Under a drone hangs an instrument box of about 5 kg, which must come off from outside without opening the body, and two of these parts, end to end, join box and body and close the 12 mm gap between them. In mm from the box's centre, one covers y = 0 to 185 and the full width of x = ±122; 3.5 mm screws come down through the body's plate at (±116, 40) and (±116, 170) and reach 10.5 below it. The box's walls are 1.8 thick and end at the gap, and M3 screws pass level through them 7 below their top edge, at y = 40 and 170. Landings reach 3 g, rain must stay out, and the yearly need is twenty.

At 3 g the box pulls with 5 x 9.81 x 3 = 147 N, or 18 N on each of eight places. Thin plastic carries that, and sintered PA12 needs no mould.

The rim is a three-sided frame, 10 mm high and 3 mm thick, flush with the box outside. It stays on the body. Four ears, 10 x 10 mm, stand on its inside and reach 14 mm down into the box, against its walls. The box is screwed to them from the sides, where a screwdriver can reach.

Those screws are undone often, so each ear has a 4 mm hole, 7.5 mm deep, for a melted-in M3 insert 6 mm long. The upper screws stay put and cut their own threads in 2.8 mm holes through the full 12 mm.

The ears' lower outer edges are bevelled, to lead the box's walls up over them. The box measures 240.4 mm across inside, and sintering may miss such a length by 0.3%, or 0.7 mm, so ears of the same width could jam in it. Their outer faces are therefore set back by 0.4 mm on each side, which makes them 239.6 mm across; the screws then draw the thin walls in. If box and rim miss in opposite ways, by 1.4 mm together, the bevels spread the walls by the last 0.3 mm on each side.

A frame that only butted against the box would let rain in. So it ends 2 mm above the box's edge, outside the ears too, and a gasket of soft closed-cell foam, 3 mm thick and squeezed to 2, fills the gap. This is one ring for both rims, as wide as the frame but cut back to 2.2 mm beside the ears, and is glued under the frames once they are up. At 0.04 N/mm2 on the box's edge, 1.8 mm wide and 1,221 mm long, it pushes the box down with 88 N. That is 11 N more on each box screw, or 29 N at 3 g, which the ears carry too; but the box must be pressed up by hand while its screws go in. The joints with the body and between the two rims stay shut, and are bedded in sealant.

The model, in CadQuery:

```python
"""Box rim."""

import cadquery as cq

INSERT_D, INSERT_L = 4, 6  # heat-set insert M3
PILOT_35 = 2.8
BOX_W = 244
BOX_L = 370
BOX_WALL = 1.8
BOX_RIM, EAR_DROP, EAR_SIZE = 12, 14, 10  # the rim stays on the body; the box is screwed to its ears from the sides
EAR_PLAY = 0.4  # a side, between the ears and the box's walls
SEAL_T = 2  # the squeezed foam gasket between frame and box
HANGERS = [(116, 40), (116, 170)]

x, y = BOX_W / 2, BOX_L / 2
face = x - BOX_WALL - EAR_PLAY
ear = [(face - EAR_SIZE, BOX_RIM), (face - EAR_SIZE, -EAR_DROP), (face - 1, -EAR_DROP), (face, 2 - EAR_DROP), (face, BOX_RIM)]

rim = (
    cq.Workplane("XY", origin=(0, 0, SEAL_T))
    .box(2 * x, y, BOX_RIM - SEAL_T, centered=(True, False, False))
    .cut(cq.Workplane("XY").box(2 * (x - 3), y - 3, BOX_RIM, centered=(True, False, False)))
)

for u, v in HANGERS:
    side_hole = (
        cq.Workplane("YZ", origin=(face, v, -EAR_DROP / 2))
        .circle(INSERT_D / 2)
        .extrude(-(INSERT_L + 1.5))
    )
    pilot = cq.Workplane("XY", origin=(u, v, 0)).circle(PILOT_35 / 2).extrude(BOX_RIM)
    hanger = (
        cq.Workplane("XZ", origin=(0, v, 0))
        .polyline(ear)
        .close()
        .extrude(EAR_SIZE / 2, both=True)
        .cut(side_hole)
        .cut(pilot)
    )
    rim = rim.union(hanger).union(hanger.mirror("YZ"))

result = rim
```
